Where the encoder cable leaves a motor's plastic cover, splashes must stay out (IP44) and the cable mustn't kink on the edge. The cable is round, 6.5 mm. The cover's wall is 2.7 mm thick and has a 9 mm hole.

Take the wall's outer surface as zero, outward as plus. Outside you have 17 mm of length and a flat area of at least 20 by 15 mm round the hole. Inside, a metal ferrule crimped on the cable takes any pull. It will rest against your part's inner end, with a flange 11 mm across. The part goes in by hand, without tools or glue, and must stay there while the cable is threaded. The air under the cover is at about 80 °C. Each motor has one such exit, 50,000 a year.

It has to snap in, seal twice and guide the cable, so it is one piece of nitrile rubber, soft enough for all three.

The neck is 9.2 mm in a 9 mm hole, and the bore is 6.1 mm on a 6.5 mm cable. The rubber between them is 1.55 mm thick when free and has 1.25 mm of room. That squeeze of about a fifth seals both on the hole and on the cable.

Inside the wall a bead of 11.5 mm holds it. Its nose tapers back to the neck within 1.5 mm, so a thumb can push it through, and its flat shoulder then lies against the wall. The ferrule presses on the bead and can't follow it out.

Outside, a block of 18 by 13 mm covers the hole and reaches about 12 mm out. The cable is held over some 16 mm in all, so it starts to bend well away from the wall. The rubber is pressed round a loose pin that forms the bore.

The model, in FreeCAD:

```python
"""Encoder grommet. z = 0 lies on the cover's wall, and z points outward."""

import math
import FreeCAD as App
import Part
from FreeCAD import Vector

FRAME = 60
FLANGE_T = 9
BODY_L = 45.5
BAND_T = 4.5
BRACKET_AT = FLANGE_T + BODY_L
COVER_AT = BRACKET_AT + BAND_T
COVER_WALL = 1.7
COVER_INSET, COVER_DRAFT = 0.3, 0.6
COVER_DROP = 1  # the cable side stands proud
OUTLET_AT = 88
GROMMET_W, GROMMET_L, GROMMET_REACH = 18, 13, 42.5
GROMMET_BEAD_D, GROMMET_BEAD_T = 11.5, 1.5
GROMMET_NECK_D, GROMMET_BORE_D = 9.2, 6.1  # squeezed by a fifth between hole and cable


def tan(angle):
    return math.tan(math.radians(angle))


def turned(points):
    """The solid of revolution about z of an outline of (radius, z)."""
    outline = [Vector(r, 0, z) for r, z in points]
    section = Part.Face(Part.makePolygon(outline + outline[:1]))
    return section.revolve(Vector(0, 0, 0), Vector(0, 0, 1), 360)


def drafted(width, depth, r, height, angle):
    """A rounded rectangle drawn from z = 0 up to the height; its sides lean in on the way by the angle."""
    inset = height * tan(angle)
    return Part.makeLoft([rounded(width, depth, r, 0),
                          rounded(width - 2 * inset, depth - 2 * inset, r - inset, height)], True, True)


def rounded(width, depth, r, z):
    x, y = width / 2, depth / 2
    k = r * (1 - math.sqrt(0.5))
    return Part.Wire([
        Part.LineSegment(Vector(-x + r, -y, z), Vector(x - r, -y, z)).toShape(),
        Part.Arc(Vector(x - r, -y, z), Vector(x - k, -y + k, z), Vector(x, -y + r, z)).toShape(),
        Part.LineSegment(Vector(x, -y + r, z), Vector(x, y - r, z)).toShape(),
        Part.Arc(Vector(x, y - r, z), Vector(x - k, y - k, z), Vector(x - r, y, z)).toShape(),
        Part.LineSegment(Vector(x - r, y, z), Vector(-x + r, y, z)).toShape(),
        Part.Arc(Vector(-x + r, y, z), Vector(-x + k, y - k, z), Vector(-x, y - r, z)).toShape(),
        Part.LineSegment(Vector(-x, y - r, z), Vector(-x, -y + r, z)).toShape(),
        Part.Arc(Vector(-x, -y + r, z), Vector(-x + k, -y + k, z), Vector(-x + r, -y, z)).toShape(),
    ])


OUTLET_Z = OUTLET_AT - COVER_AT
OUTLET_R = FRAME / 2 + COVER_DROP - COVER_INSET - OUTLET_Z * tan(COVER_DRAFT)
OUTLET_WALL = COVER_WALL + COVER_DROP

neck, bead = GROMMET_NECK_D / 2, GROMMET_BEAD_D / 2
height = GROMMET_REACH - OUTLET_R
grommet = drafted(GROMMET_W, GROMMET_L, 2, height, 2)
grommet = grommet.fuse(turned([(0, 0), (neck, 0), (neck, -OUTLET_WALL), (bead, -OUTLET_WALL), (bead, -OUTLET_WALL - 0.6),
                               (neck, -OUTLET_WALL - GROMMET_BEAD_T), (0, -OUTLET_WALL - GROMMET_BEAD_T)]))
bottom = -OUTLET_WALL - GROMMET_BEAD_T - 1
grommet = grommet.cut(Part.makeCylinder(GROMMET_BORE_D / 2, height + 1 - bottom, Vector(0, 0, bottom)))

result = grommet.removeSplitter()
Part.show(result)
```
